A test socket is opened by a shaft with one of these hand levers on each end, so 4,000 a year. Datum: the shaft's axis and the socket's middle plane; mm.

- Shaft: 4 mm, ends 31.0 from the middle plane, with a flat 1.0 from the axis on the side away from the lever's tip. A notch on the tip's side takes a 3 mm coiled cross pin, 3.2 from the axis and 29.3 from the middle plane.
- Socket wall: 25.35 from the middle plane. A curved washer, 8 across and 0.65 high as fitted, sits between wall and lever.
- Stops: raised to 98°, a rib's corner 5.5 ahead of the axis and 5.4 above it; lowered to level, a rest sloped by 5°, its face 5.2 from the axis. Both reach out to 27.9 or more.
- The board lies 6 below the axis.
- Turning takes up to 470 N·mm for the pair; the hand may give 30 N.
- Oven air, 150 °C.

At 30 N the hand must push at least 470/30 = 15.7 mm from the axis. I make the lever 19 mm long; a finger at 17 mm then needs just under 28 N for the pair.

PEI stays stiff at 150 °C and moulds cleanly with rounded edges. 

The hub end has a radius of 5.2 mm, which clears the board by 0.8 mm. From it the flanks taper by 5° a side, so the lowered lever lies flat on its sloped rest. The paddle is 6 mm thick and begins 26.3 mm from the middle plane, so it overlaps both stops by at least 1.6 mm. A low boss of 9.4 mm diameter bears on the washer.

The bore is blind, with 1.3 mm of plastic over the shaft's end. Its flat carries the torque, and it is only 0.03 mm over the shaft. The cross pin's hole is drilled after moulding, through the full width, and leaves 1.5 mm on each side.

CAD program (OpenSCAD, mm):

```openscad
// Lever.

$fn = 96;

DRAFT = 0.5;
LEVER_L = 19;
LEVER_R = 5.2;
LEVER_T = 6;
LEVER_TAPER = 5;
TIP_R = 3.2;
EDGE_R = 0.4;
LEVER_Y = 26.3;
HUB_R = 4.7;
HUB_L = 0.3;
DOWEL_D = 3;
DOWEL_AT = 3.2;
BAIL_AT = 9.6;
SLIP = 0.03;
JOURNAL_D = 4;
SHAFT_L = 62;
FLAT_AT = 1;

eps = 0.01;

// blind, with a flat that drives the shaft
module lever_bore() {
    translate([0, 0, -HUB_L - eps])
        linear_extrude(SHAFT_L / 2 - LEVER_Y + HUB_L + eps)
            intersection() {
                circle(d = JOURNAL_D + SLIP);
                translate([-FLAT_AT, -JOURNAL_D])
                    square(2 * JOURNAL_D);
            }
}

// Drafted disc of radius r at z = 0, with both rims rounded
module drafted_disc(r) {
    steps = 12;
    low = r - EDGE_R * (1 + sin(DRAFT)) / cos(DRAFT);
    high = r - ((LEVER_T - EDGE_R) * sin(DRAFT) + EDGE_R) / cos(DRAFT);
    rotate_extrude()
        polygon(concat(
            [[0, 0]],
            [for (i = [0 : steps])
                let (a = -90 + (90 + DRAFT) * i / steps)
                [low + EDGE_R * cos(a), EDGE_R + EDGE_R * sin(a)]],
            [for (i = [0 : steps])
                let (a = DRAFT + (90 - DRAFT) * i / steps)
                [high + EDGE_R * cos(a), LEVER_T - EDGE_R + EDGE_R * sin(a)]],
            [[0, LEVER_T]]
        ));
}

// Paddle along x on z = 0, hub below.
module lever_moulding() {
    tip_x = LEVER_L - TIP_R;
    tip_y = (LEVER_R - TIP_R - tip_x * sin(LEVER_TAPER)) / cos(LEVER_TAPER);
    difference() {
        union() {
            hull() {
                drafted_disc(LEVER_R);
                for (y = [-tip_y, tip_y])
                    translate([tip_x, y, 0])
                        drafted_disc(TIP_R);
            }
            translate([0, 0, -HUB_L])
                cylinder(r = HUB_R, h = HUB_L + eps);
        }
        lever_bore();
    }
}

difference() {
    lever_moulding();
    // holes for the dowel, and for a bail if one is wanted
    for (x = [DOWEL_AT, BAIL_AT])
        translate([x, 0, LEVER_T / 2])
            rotate([90, 0, 0])
                cylinder(d = DOWEL_D, h = 2 * (LEVER_R + eps), center = true);
}
```
